- Track on the underside of a moving carriage, gripped and released by a small drive pad.
- Recess for it in the aluminium carriage: 4.1 mm wide, 60 mm long over its round ends, 0.9 mm deep. Along the middle of its floor runs a glue groove 3.2 mm wide, 58 mm long and 0.1 mm deep. Datum: the recess floor beside the groove, at mid length.
- Running face: 1.0 mm from that floor, parallel to the travel.
- Pad: silver-nickel, Ø2.8 mm, on the centreline; it runs 25.8 mm each way from the middle.
- Pad force 9.7 N; friction up to 2.4 N along the track; slips at up to 5 kHz.
- Dry running, in air or rough vacuum, 0 to 55 °C.
- One for each of 300 stages a year.

The pad is meant to be the part that wears, so the track has to be much harder and keep its flatness. Alumina does that, runs dry and suits vacuum.

The pad sweeps 51.6 + 2.8 = 54.4 mm. A length of 56 leaves 0.8 mm at each end, and the square corners still fit inside the recess's round ends. The 4 mm width leaves 0.6 mm beside the pad and 0.05 mm to each recess wall. Thickness is 1.0 mm, so the face stands 0.1 mm proud of the carriage.

It is tape-cast and fired, diamond-ground on its edges and lapped on both faces. An even section without holes suits the tape and the lapping. It is bonded all along, so the pad never bends an unsupported length. Alumina grows less than aluminium: about 0.03 mm over its length for the 35 °C from 20 to 55 °C, or 0.016 mm at each end, which a flexible glue takes up in the groove's 0.1 mm.

The model, in build123d:

```python
"""Friction strip."""

from build123d import *

STRIP_W, STRIP_L, STRIP_T = 4, 56, 1
UP = (Align.CENTER, Align.CENTER, Align.MIN)

with BuildPart() as strip:
    Box(STRIP_W, STRIP_L, STRIP_T, align=UP)

result = strip.part
```
